Inside a sheet-metal box on the back of a lifting arm, four air valves weighing 1.1 kg together need a firm mounting. The box floor is 2 mm sheet, flat over 162 × 292 mm. From its centre, M6 screws pass through it into the arm's head at x = 12 and 60, y = ±130 mm. The valves sit at (−52, 95), (37, 95), (37, −70) and (−54, −80), each held by two M5x30 screws at (−9, −9) and (9, 9) from its own centre; 25 mm of each screw lies in the valve. The box is dry inside, and 40 sets are built a year.

Two millimetres of box sheet is too thin for M5 threads, so the plate carries them. The screws reach 5 mm past the valves, and 6 mm of S235 takes all of that without letting them touch the box.

It is laser-cut at 160 × 290 mm, which leaves 1 mm to the folds on every side, then tapped and zinc-plated. Four 6.6 mm holes let the M6 screws clamp plate, box and head together, so the valves' weight goes straight to the head and not through the sheet. An opening of 120 × 80 mm lies between the upper and lower valves, where nothing is mounted.

The part in CadQuery (millimetres):

```python
"""Valve plate."""

import cadquery as cq

CLEAR = {4: 4.5, 5: 5.5, 6: 6.6, 8: 9, 10: 11, 12: 13.5, 16: 17.5, 20: 22}
BOX_W = 170
BOX_H = 300
BOX_T = 2
BOX_R = 2
VALVE_PLATE_T = 6
BOX_SCREWS = [(x, y) for x in (12, 60) for y in (-130, 130)]
VALVES = {"distributor": (-52, 95), "check": (37, 95), "booster": (37, -70), "stop": (-54, -80)}
VALVE_SCREWS = [(-9, -9), (9, 9)]
VALVE_WINDOW = (120, 80, 22)  # width, height and y of the opening in the valve plate


def flat_plate(length, width, thickness, corner=3):
    return (
        cq.Workplane("XY")
        .box(length, width, thickness, centered=(True, True, False))
        .edges("|Z")
        .fillet(corner)
    )


BOX_FOLD = BOX_R + BOX_T
VALVE_FIXINGS = [(x + u, y + v) for x, y in VALVES.values() for u, v in VALVE_SCREWS]

plate = (
    flat_plate(BOX_W - 2 * BOX_FOLD - 2, BOX_H - 2 * BOX_FOLD - 2, VALVE_PLATE_T)
    .cut(flat_plate(*VALVE_WINDOW[:2], VALVE_PLATE_T, 10).translate((0, VALVE_WINDOW[2], 0)))
    .faces(">Z")
    .workplane(origin=(0, 0, VALVE_PLATE_T))
    .pushPoints(BOX_SCREWS)
    .hole(CLEAR[6])
    .faces(">Z")
    .workplane(origin=(0, 0, VALVE_PLATE_T))
    .pushPoints(VALVE_FIXINGS)
    .hole(5)
)

result = plate
```
